The top hatch of a survey drone swings up through 110° on two hinges, and this piece is the fixed half of the right one, with right and left as seen from ahead. The hatch's front edge is the datum. The hinge pin, 2 mm in diameter and 14 mm long, lies level right above that edge, 38 mm right of the centre line and about 5 mm above the skin. It must stay fast in this piece. The hatch's own knuckle turns on it and is 6 mm wide, centred on the pin's length. Ahead of the edge the painted plastic skin is free for bonding, and it falls away outward at about 12°. In flight the hinge is pulled upward with up to 10 N. We need 200 a year, for use outdoors.

The awkward point is a level pin over a skin that slopes at 12°. Sintered PA12 takes that angle into the foot at no cost, and 200 a year would not pay for a mould.

The foot is 15 x 13 mm and 3.4 mm thick, and its underside lies parallel to the skin. The pin pulls 9.5 mm behind the foot's middle, so at 10 N the bond's edge carries 10 / 195 + 95 / 422 = 0.28 MPa. The foot ends 3 mm ahead of the hatch's edge.

Two knuckles, each 3.8 mm wide, form a fork with 6.4 mm between them. The hatch's 6 mm knuckle therefore has 0.2 mm of play on each side. The fork is 14 mm wide overall, so the pin ends flush. Its bore is 2.1 mm, which leaves a thin film for adhesive.

The part in CadQuery (millimetres):

```python
"""Right fixed hinge leaf, in its place on the drone.

x runs to the right from the centre line as seen from ahead, y aft from the nose, z up from the ground. The hatch's front edge lies at y = 452.
"""

import math
import cadquery as cq

SIDES = (-1, 1)
FILM = 0.05
BOND = 0.12  # glue line under the foot
DRAFT = math.tan(math.radians(2))
HULL = [(0, 0, 240, 240, 240, 2, 2), (20, 25, 215, 239, 263, 2.1, 2), (95, 56, 196, 240, 292, 2.3, 2.1),
        (200, 81, 184, 247, 334, 2.6, 2.2), (300, 93, 178, 257, 361, 2.8, 2.4), (400, 98, 176, 266, 371, 3, 2.8),
        (550, 99, 176, 275, 373, 3, 3), (700, 95, 176, 275, 369, 3, 2.9), (850, 83, 180, 270, 353, 2.9, 2.7),
        (1025, 67, 187, 262, 332, 2.7, 2.5), (1200, 51, 198, 256, 314, 2.5, 2.3), (1380, 32, 217, 256, 296, 2.3, 2.1),
        (1490, 18, 238, 260, 282, 2.1, 2), (1530, 0, 262, 262, 262, 2, 2)]
HULL_LENGTH = HULL[-1][0]
CENTRE_HATCH_Y = 608
CENTRE_HATCH_LENGTH = 312
HINGE_X = 38
HINGE_Y = CENTRE_HATCH_Y - CENTRE_HATCH_LENGTH / 2
HINGE_Z = 373.5
HINGE_WIDTH = 14
HINGE_PIN = 2
HINGE_FOOT = HINGE_WIDTH + 1, 13, 3.4


def through(xs, rows, x):
    """The row at x, on curves that pass through the given rows and never overshoot them."""
    def slope(i, j):
        p, q = ((rows[n + 1][j] - rows[n][j]) / (xs[n + 1] - xs[n]) for n in (max(i - 1, 0), min(i, len(xs) - 2)))
        return 2 * p * q / (p + q) if p * q > 0 else 0

    k = min(max(sum(v <= x for v in xs) - 1, 0), len(xs) - 2)
    h = xs[k + 1] - xs[k]
    t = (x - xs[k]) / h
    return [(1 + 2 * t) * (1 - t) ** 2 * rows[k][j] + t * (1 - t) ** 2 * h * slope(k, j)
            + t * t * (3 - 2 * t) * rows[k + 1][j] + t * t * (t - 1) * h * slope(k + 1, j) for j in range(len(rows[0]))]


def rise(u, power):
    """Height of a full oval at u of its half width; power 2 is an ellipse."""
    return max(1 - abs(u) ** power, 0) ** (1 / power)


def hull_row(y):
    """Half width, belly, waist, top and the two fullnesses at y."""
    def turn(v):
        return math.acos(1 - 2 * min(max(v / HULL_LENGTH, 0), 1))

    return through([turn(r[0]) for r in HULL], [r[1:] for r in HULL], turn(y))


def hull_z(x, y):
    """The height of the fuselage's back."""
    half, belly, waist, top, below, above = hull_row(y)
    return waist + (top - waist - DRAFT * abs(x)) * rise(x / half, above)


def on_back(x, y):
    """The plane that touches the fuselage's back at x, y."""
    normal = cq.Vector(hull_z(x - 0.5, y) - hull_z(x + 0.5, y), hull_z(x, y - 0.5) - hull_z(x, y + 0.5), 1)
    return cq.Plane(origin=(x, y, hull_z(x, y)), xDir=cq.Vector(0, 1, 0).cross(normal), normal=normal)


way = -1

skin = cq.Workplane(on_back(HINGE_X, HINGE_Y + way * (3 + HINGE_FOOT[1] / 2))).workplane(offset=BOND)
outside = skin.rect(60, 60).extrude(30)
knuckles = [(side * 5.1, 3.8) for side in SIDES]

foot = cq.Sketch().rect(*HINGE_FOOT[:2]).vertices().fillet(1.5)
leaf = skin.placeSketch(foot).extrude(HINGE_FOOT[2])
for x, width in knuckles:
    knuckle = (
        cq.Workplane("YZ", origin=(HINGE_X + x, HINGE_Y, HINGE_Z))
        .circle(2.4)
        .extrude(width / 2, both=True)
        .polyline([(way * y, z) for y, z in ((0.7, 2.2), (0, -2), (3.5, -9), (14, -9), (14, -2.5))])
        .close()
        .extrude(width / 2, both=True)
        .moveTo(0, 0)
        .circle(HINGE_PIN / 2 + FILM)
        .extrude(width / 2, combine="cut", both=True)
    )
    leaf = leaf.union(knuckle.intersect(outside))

result = leaf
```
